Under each rotor of a spraying drone hangs a tube that carries a spray head. This part joins the narrow tube to the wider head.

- Tube: aluminium, 24 mm outside, 21 mm bore. Its lower end is the datum, and the joint is permanent.
- Head: a round aluminium body 44 mm across, its flat top 28 mm below the datum. It has three M3 threads, radial, 120° apart and 32 mm below the datum, and must come off for service.
- A hose connector 14 mm across stands 16 mm high on the middle of the head. An 8 mm hose and three 2 mm leads run down to the head through this part.
- The whole hanging assembly weighs up to 0.4 kg. The head's motor twists it with 0.25 N m at most, and vibrates.
- Pesticide and fertiliser run over it.
- Quantity: 2,000 a year.

Everything here is round and on one axis, so it is turned from 6061-T6 bar, which also welds to the aluminium tube.

The upper end is a spigot 20.8 mm across and 8 mm long. It centres itself in the tube's bore. Below it the neck is 22 mm, 1 mm a side less than the tube, which leaves a step for the weld's fillet.

A 17 mm bore takes the hose beside its leads. From there the inside widens with the outside, so the connector has room all round.

The lower end is a socket 44.1 mm across and 8 mm deep. The head seats against a ledge at its top, which sets height and alignment. Three 3.4 mm holes, drilled in a jig at half the socket's depth, take the M3 screws; the wall there is 2.45 mm.

The wide end is bored first, then the outside is turned in a second chucking. Powder coating follows the welding, so that it covers the seam. The socket and its ledge are masked with a plug meanwhile: the coat is 0.06 to 0.1 mm thick, and the head has only 0.05 mm a side.

The part in OpenSCAD (millimetres):

```openscad
// Stalk cone. z points up; the tube's lower end, the datum, is at z = -145.

$fn = 96;

CLEAR_3 = 3.4;
STALK_D = 24;
STALK_WALL = 1.5;
STALK_END = -145;
NECK_D = 22;
NECK_BORE = 17;
NECK_END = -153;
CONE_TOP = STALK_END + 8;
CONE_Z = -173;
CONE_END = -181;
CONE_D = 49;
HEAD_D = 44;
CONE_SCREWS = [90, 210, 330];

SPIGOT_R = STALK_D / 2 - STALK_WALL - 0.1;
CONE_OUTSIDE = [
    [SPIGOT_R - 0.4, CONE_TOP],
    [SPIGOT_R, CONE_TOP - 0.4],
    [SPIGOT_R, STALK_END],
    [NECK_D / 2, STALK_END],
    [NECK_D / 2, NECK_END],
    [CONE_D / 2, CONE_Z + 1],
    [CONE_D / 2, CONE_END]
];
CONE_INSIDE = [
    [HEAD_D / 2 + 0.05, CONE_END],
    [HEAD_D / 2 + 0.05, CONE_Z],
    [HEAD_D / 2 - 1.5, CONE_Z],
    [NECK_BORE / 2, NECK_END],
    [NECK_BORE / 2, CONE_TOP]
];
CONE_SCREW_Z = (CONE_Z + CONE_END) / 2;
CONE_SCREW_DEPTH = 5;
eps = 1;

module cone_holes() {
    for (a = CONE_SCREWS)
        rotate([0, 0, a])
            translate([CONE_D / 2 - CONE_SCREW_DEPTH, 0, CONE_SCREW_Z])
                rotate([0, 90, 0])
                    cylinder(d = CLEAR_3, h = CONE_SCREW_DEPTH + eps);
}

difference() {
    rotate_extrude()
        polygon(concat(CONE_OUTSIDE, CONE_INSIDE));
    cone_holes();
}
```
